Four of these stand on the base plate of a hospital tower and carry the deck from which its column rises. Heights are from the base plate's top.
- Base plate: 12 mm thick, hole 8.4 mm. An M8 lock nut 9.2 mm high goes on underneath.
- Shelf plate: 4 mm thick, hole 8.3 mm, underside at 77 mm. A pillar with an M8 thread 16 mm deep screws down on top of it.
- The end of an electrical unit lies 10.7 mm from the part's axis.
- Worst load, from a push on the tower's handle: 650 N along the axis, either way, and 65 N sideways.
- Fitters have open spanners only.
- Yearly need: 800.

Hexagon bar gives the spanner its flats without milling, so the part is only turned and threaded, in free-cutting steel. Bar of 17 mm across flats measures 19.6 mm over its corners. That is 9.8 mm from the axis, inside the 10.7 mm available however the post ends up turned.

The body is 77 mm long, with an M8 stud at each end. The foot stud is 24 mm long: 12 for the plate, 9.2 for the nut, and the rest stands out. The top stud is 15 mm, which leaves 11 mm of thread in the pillar above the shelf.

Each stud has a 2.5 mm relief at its root, 6.2 mm in diameter, so the shoulders seat flat. That is the weakest section, and 650 N over 30 mm² is 22 MPa. Even if it took the sideways load's 65 × 77 / 2 = 2.5 N m without help from the shoulder, it would see some 130 MPa in all.

CAD program (FreeCAD, mm):

```python
"""Post. Its foot leads the deck into the chassis."""

import math

import FreeCAD as App
import Part
from FreeCAD import Vector

CASTER_H = 139
CHASSIS_T = 12
FLOOR = CASTER_H + CHASSIS_T  # top of the chassis
POST_AF = 17
POST_STUD = 15
POST_FOOT = 24
SOCKET_PLATE_T = 4
SOCKET_PLATE_TOP = 232
SOCKET_PLATE_Z = SOCKET_PLATE_TOP - SOCKET_PLATE_T
POST_L = SOCKET_PLATE_Z - FLOOR


def stud_solid(root, length, way):
    """An M8 stud with its relief, which stands on the height root and points up (1) or down (-1)."""
    axis = Vector(0, 0, way)
    relief = Part.makeCylinder(3.1, 2.5, Vector(0, 0, root), axis)
    shank = Part.makeCylinder(4, length - 1 - 2.5, Vector(0, 0, root + way * 2.5), axis)
    tip = Part.makeCone(4, 3, 1, Vector(0, 0, root + way * (length - 1)), axis)
    return relief.multiFuse([shank, tip])


length = POST_L
stud = POST_STUD
foot = POST_FOOT

corner_r = POST_AF / 2 / math.cos(math.radians(30))
corners = [
    Vector(corner_r * math.cos(math.radians(60 * k)), corner_r * math.sin(math.radians(60 * k)), 0)
    for k in range(6)
]
hexagon = Part.Face(Part.makePolygon(corners + [corners[0]]))

pillar = hexagon.extrude(Vector(0, 0, length))
pillar = pillar.multiFuse([stud_solid(length, stud, 1), stud_solid(0, foot, -1)])

result = pillar.removeSplitter()
Part.show(result)
```
